This part takes the torque off a small brushed motor and passes it to the first wheel of a gearbox.

- Motor shaft: 2 mm, knurled. Its tip stands 4.0 mm above the datum, which is the underside of the first wheel.
- First wheel: PA6, 40 teeth, module 0.5, 3 mm wide, at 13.5 mm centres.
- The gearbox floor is 0.5 mm below the datum and its cover 7.5 mm above.
- Speed is 6,900 rpm; torque is 0.9 mN m running and 4 mN m stalled.
- It is put on from the shaft's end at the bench, with the motor's rear shaft end supported, and must come to the right height without a gauge.
- The gearbox is greased and closed.
- Yearly need: 100,000.

Centres of 13.5 mm at module 0.5 give 54 teeth in all, so the pinion has 14. Acetal runs quietly against the PA6 wheel and holds a press fit. Moulding gives teeth and bore in one shot.

Height is set by a blind bore, 4.0 mm deep. The pinion is pressed on until the shaft's tip meets the bore's floor, and its lower end is then level with the wheel. A through bore would need a gauge. The bore is 1.97 mm, so the knurl bites into it, and a 0.3 mm lead-in starts it straight.

The teeth are 3.4 mm long, 0.4 more than the wheel, to allow for its end play. Above them a plain 4.6 mm hub closes the bore with a 1.2 mm floor. The whole part is 5.2 mm high and stays 2.3 mm under the cover.

At stall the tooth force is only 4 / 3.5 = 1.1 N.

CAD program (CadQuery, mm):

```python
"""Motor pinion. It is pressed on until the shaft meets the floor of its bore."""

from math import acos, cos, degrees, pi, radians, sin, tan
import cadquery as cq

LEAD_IN = 0.3
KNURL_GRIP = 0.03
MODULE = 0.5
PRESSURE_ANGLE = 20
BACKLASH = 0.1
MOTOR_TEETH = 14
GEARBOX_Z = 40.5
LOW_Z = 43
HIGH_Z = 46.6
MOTOR_SHAFT_D = 2
MOTOR_SHAFT = 6.5


def polar(r, angle):
    return r * cos(radians(angle)), r * sin(radians(angle))


def bore(d, z0, z1, lead):
    """A cored hole from its mouth at z0, with a lead-in."""
    return (
        cq.Workplane("XZ")
        .polyline([(0, z0), (d / 2 + lead, z0), (d / 2, z0 + lead), (d / 2, z1), (0, z1)])
        .close()
        .revolve(360, (0, 0, 0), (0, 1, 0))
    )


def gear_outline(teeth, module=MODULE):
    pitch, alpha = module * teeth / 2, radians(PRESSURE_ANGLE)
    base, root, tip = pitch * cos(alpha), pitch - 1.25 * module, pitch + 0.95 * module
    involute = lambda a: tan(a) - a
    half = lambda r: degrees((pi * module / 2 - BACKLASH / 2) / (2 * pitch) + involute(alpha) - involute(acos(min(base / r, 1))))
    foot, step = max(base, root), 360 / teeth
    outline = cq.Workplane("XY").moveTo(*polar(root, -half(root)))
    for k in range(teeth):
        a = k * step
        outline = (
            outline.lineTo(*polar(foot, a - half(foot)))
            .threePointArc(polar(pitch, a - half(pitch)), polar(tip, a - half(tip)))
            .lineTo(*polar(tip, a + half(tip)))
            .threePointArc(polar(pitch, a + half(pitch)), polar(foot, a + half(foot)))
            .lineTo(*polar(root, a + half(root)))
        )
        if k < teeth - 1:
            outline = outline.lineTo(*polar(root, a + step - half(root)))
    return outline.close()


STEP = HIGH_Z - LOW_Z

depth = GEARBOX_Z + MOTOR_SHAFT - LOW_Z
boss = cq.Workplane("XY", origin=(0, 0, STEP - 0.2)).circle(4.6 / 2).extrude(depth + 1.2 - (STEP - 0.2))

result = (
    gear_outline(MOTOR_TEETH)
    .extrude(STEP - 0.2)
    .union(boss)
    .cut(bore(MOTOR_SHAFT_D - KNURL_GRIP, 0, depth, LEAD_IN))
)
```
